A plate evaporator, 1.3 kg with its water, has to stand upright on a chiller's deck. Copper pipes are brazed to it, so it must not sway; shocks reach 3 g, or 40 N, at its middle, 102 above the deck.

Datum: z from the deck, x = 0 at the evaporator's two mounting faces, y = 0 at their M6 studs, which point to −x at z 67.5 and 137.5. The deck offers M4 nuts at x −18, y ±10. A tray wall faces you at y −62; an M4 screw comes through it at x −18, z 132.

Water ports, 23 across, stick out toward −x at y −32, z 25.5 and 179.5, and a thermostat, 16 across, at y −32, z 53.5. It is damp there. We need 1,000 a year.

An upright alone would sway: 40 N at 102 mm bends a strip 36 × 3 mm by about 0.8 mm, and the brazed pipes would have to follow. So the bracket also holds on to the tray wall.

It is one piece of 3 mm DC01, laser cut, bent and zinc-plated. A 28 mm foot takes the two deck screws. The upright is 150 mm high and has 6.6 mm holes for the studs. Its 36 mm width leaves 2.5 mm to the lower water port.

From its top an arm 36 mm wide runs to the tray wall and turns there into a 28 mm flange. It passes above the thermostat and below the upper port, at z 114 to 150. The flange has a 5.4 mm hole for a press-in nut, because the screw comes from the tray's side and nobody can hold a loose nut behind it.

CAD program (CadQuery, mm):

```python
"""Evaporator bracket. Takes the evaporator's two studs; an arm stays its top on the tray's wall.
Drawn where it stands in the chiller: the brief's datum is at x 44, y 312, z 348 here, with the same axes."""

import cadquery as cq

BOTH = (-1, 1)
THICK = 3
DECK_Z = 348
CLEAR_M4 = 4.5
CLINCH_HOLE = 5.4
EVAP_AT = cq.Vector(69, 300, 450.5)
EVAP = (38, 73, 191)
EVAP_STUDS = (12, 35)
FOAM = 6
BRACKET_X, BRACKET_W, BRACKET_H, BRACKET_FOOT, BRACKET_HOLE = EVAP_AT.x - EVAP[0] / 2 - FOAM, 36, 150, 28, 18
TRAY_YS = (14, 250)

y, top = EVAP_AT.y + EVAP_STUDS[0], DECK_Z + BRACKET_H
foot_x = BRACKET_X - BRACKET_FOOT
hole_x = BRACKET_X - BRACKET_HOLE
inner_x = BRACKET_X - THICK
bend_x = BRACKET_X - 2 * THICK  # the bends are THICK inside and 2 * THICK outside
bend_y = TRAY_YS[1] + 2 * THICK
bend_z = DECK_Z + 2 * THICK

# Foot on the deck and the upright
upright = (
    cq.Workplane("XZ", origin=(0, y, 0))
    .moveTo(foot_x, DECK_Z)
    .lineTo(bend_x, DECK_Z)
    .tangentArcPoint((BRACKET_X, bend_z), relative=False)
    .lineTo(BRACKET_X, top)
    .lineTo(inner_x, top)
    .lineTo(inner_x, bend_z)
    .tangentArcPoint((bend_x, DECK_Z + THICK), relative=False)
    .lineTo(foot_x, DECK_Z + THICK)
    .close()
    .extrude(BRACKET_W / 2, both=True)
)

# Arm to the tray's wall
arm = (
    cq.Workplane("XY", origin=(0, 0, top - BRACKET_W))
    .moveTo(BRACKET_X, y)
    .lineTo(BRACKET_X, bend_y)
    .tangentArcPoint((bend_x, TRAY_YS[1]), relative=False)
    .lineTo(foot_x, TRAY_YS[1])
    .lineTo(foot_x, TRAY_YS[1] + THICK)
    .lineTo(bend_x, TRAY_YS[1] + THICK)
    .tangentArcPoint((inner_x, bend_y), relative=False)
    .lineTo(inner_x, y)
    .close()
    .extrude(BRACKET_W)
)

bracket_screws = (
    cq.Workplane("XY", origin=(0, 0, DECK_Z))
    .pushPoints([(hole_x, y + s * 10) for s in BOTH])
    .circle(CLEAR_M4 / 2)
    .extrude(THICK)
)
stay_screw = (
    cq.Workplane("XZ", origin=(hole_x, TRAY_YS[1] + THICK, top - BRACKET_W / 2))
    .circle(CLINCH_HOLE / 2)
    .extrude(THICK)
)
evap_nuts = (
    cq.Workplane("YZ", origin=(inner_x, 0, 0))
    .pushPoints([(y, EVAP_AT.z + s * EVAP_STUDS[1]) for s in BOTH])
    .circle(6.6 / 2)
    .extrude(THICK)
)

result = upright.union(arm).cut(bracket_screws).cut(stay_screw).cut(evap_nuts)
```
